When a solenoid is switched off, leftover magnetism can hold its armature to the pole. Design the piece that keeps the two apart.

It lies loose at the bottom of a 46.8 mm pole bore. Below it, a rubber ring, 36 mm outside and 23 mm inside, stands 1.5 mm above the steel pole face. That face is a ring from 39 mm out to the bore. On a hard landing the rubber flattens and the piece meets the steel, so it must slide freely by 1.5 mm.

The 46 mm armature lands on it with up to 5 kg in motion. A return spring, 14.1 mm inside and 16.5 mm outside, rests on it with 20 to 29 N, and a 12 mm rod passes through. It has 0.5 mm of height. Temperature is 112 °C. Make 600 a year.

A non-magnetic spacer that takes blows calls for metal rather than plastic: brass C260 sheet, 0.5 mm thick, laser cut and tumbled. Even with the rubber flat, 0.5 mm of brass stays between armature and pole.

The outside is 46.3 mm. That leaves 0.25 mm all round in the bore, so the disc can follow the rubber, and it overlaps the steel ring by 3.65 mm on each side. The 13 mm hole clears the rod by 0.5 mm and is smaller than the spring's inside, so the spring has a full seat. The disc bridges the rubber's 23 mm hole under the spring.

CAD program (FreeCAD, mm):

```python
"""Rest gap disc."""

import FreeCAD as App
import Part
from FreeCAD import Vector

ARMATURE_D = 46
POLE_BORE = ARMATURE_D + 0.8  # 0.4 of air all round the armature keeps its side pull on the bushes low
DISC_D = POLE_BORE - 0.5  # brass rest gap against remanence; it rides on the rear buffer and seats the spring
DISC_BORE = 13
DISC_T = 0.5
outside = DISC_D
bore = DISC_BORE
thickness = DISC_T

ring = Part.makeCylinder(outside / 2, thickness).cut(Part.makeCylinder(bore / 2, thickness))

result = ring
Part.show(result)
```
